An operator pulls a focusing target into a microscope's light path by a rod at the left flank. Distances are from the optical axis, outward.

The target sits in a brass slide 5 mm thick. The slide's outer edge is at 11 when home and 27 when pulled out; a ball detent holds it with about 2 N. The rod leaves the slide's guide through a 3.2 mm hole in a wall from 27 to 36. It then passes the instrument's side wall, from 64 to 78, which has a 6 mm bore, and a cover sheet to 80, with a hole of 8.

It must stand out far enough to grip when home. The rod is fitted last, from outside, and must come out again the same way. People will knock against it, and the thin slide must not take the blow. Bare hands, alcohol wipes. 600 a year.

Fitted from outside, the rod must pass the 6 mm bore along its whole length, so it has no knob: the rod itself is the grip, 5.5 across with a rounded end. It ends at 98, which leaves 18 mm to hold when home and 34 when pulled.

The 5.5 diameter also deals with knocks from the side. With 0.5 of play in the side wall, the rod touches the wall after a slight tilt, and the wall takes the blow instead of the slide. A knock on the rod's end is not kept off the slide: when home, it goes through the slide to the end of its guide. The slide takes it lengthwise, not across its 5 mm. 200 N on the ring between the 3 mm stem and the M2.5 hole, 2.16 mm², make 93 MPa, which the brass bears. But the slide must not take the blow at all, so here the rod as drawn misses the need. Two things must change. The stem must be 25 long instead of 27 and end in a square shoulder, which meets the guide's outside at 36 when home. The slide must be 0.5 shorter at its inner end, so that it no longer reaches the end of its guide. The guide then takes the knock: 200 N on the ring between the 5.5 rod and the 3.2 hole, 15.7 mm², make 13 MPa.

Toward the slide it narrows to 3 mm, to pass the 3.2 hole. This stem is 27 long, so the thick part begins at 38, 2 mm outside the guide, and never blocks the way home.

An M2.5 thread is what a 5 mm slide can take. It is 5 long, because the slide's window begins 5.25 from the outer edge and the thread must not reach into the light. Weak thread lock keeps the rod from unscrewing in the operator's fingers; pliers with soft jaws on the grip still undo it. The rod is turned from bright 303 bar, which needs no coating where hands rub it.

The model, in OpenSCAD:

```openscad
// Target rod. z = 0 is its shoulder on the slide's outer edge, 11 from the optical axis when home; z points outward.
// TARGET_END and TARGET_ROD_SEAT are measured from the optical axis, negative toward the left flank.

$fn = 96;

PITCH = 0.45;  // M2.5
TARGET_TRAVEL = 16;
TARGET_END = -98;
TARGET_POCKET = 27;
TARGET_ROD_SEAT = TARGET_TRAVEL - TARGET_POCKET;

TARGET_STEM_L = 27;
TARGET_THREAD_L = 5;

THREAD_D = 2.5;
STEM_R = 1.5;
ROD_R = 2.75;
END_FILLET = 1;

length = TARGET_ROD_SEAT - TARGET_END;

// The profile of an outside thread, from its chamfered tip up to the relief at its shoulder.
function threaded_end(d, pitch, tip, shoulder) =
    let (root = d / 2 - 0.7 * pitch, relief = shoulder - 2 * pitch)
    [[root, tip], [d / 2, tip + 0.7 * pitch], [d / 2, relief], [root, relief], [root, shoulder]];

// A quarter round from +x to +y about the centre c.
function quarter_round(c, r) =
    [for (a = [0 : 360 / $fn : 90]) c + r * [cos(a), sin(a)]];

rotate_extrude()
    polygon([
        [0, -TARGET_THREAD_L],
        each threaded_end(THREAD_D, PITCH, -TARGET_THREAD_L, 0),
        [STEM_R, 0],
        [STEM_R, TARGET_STEM_L],
        [ROD_R, TARGET_STEM_L + 1],
        each quarter_round([ROD_R - END_FILLET, length - END_FILLET], END_FILLET),
        [0, length]
    ]);
```
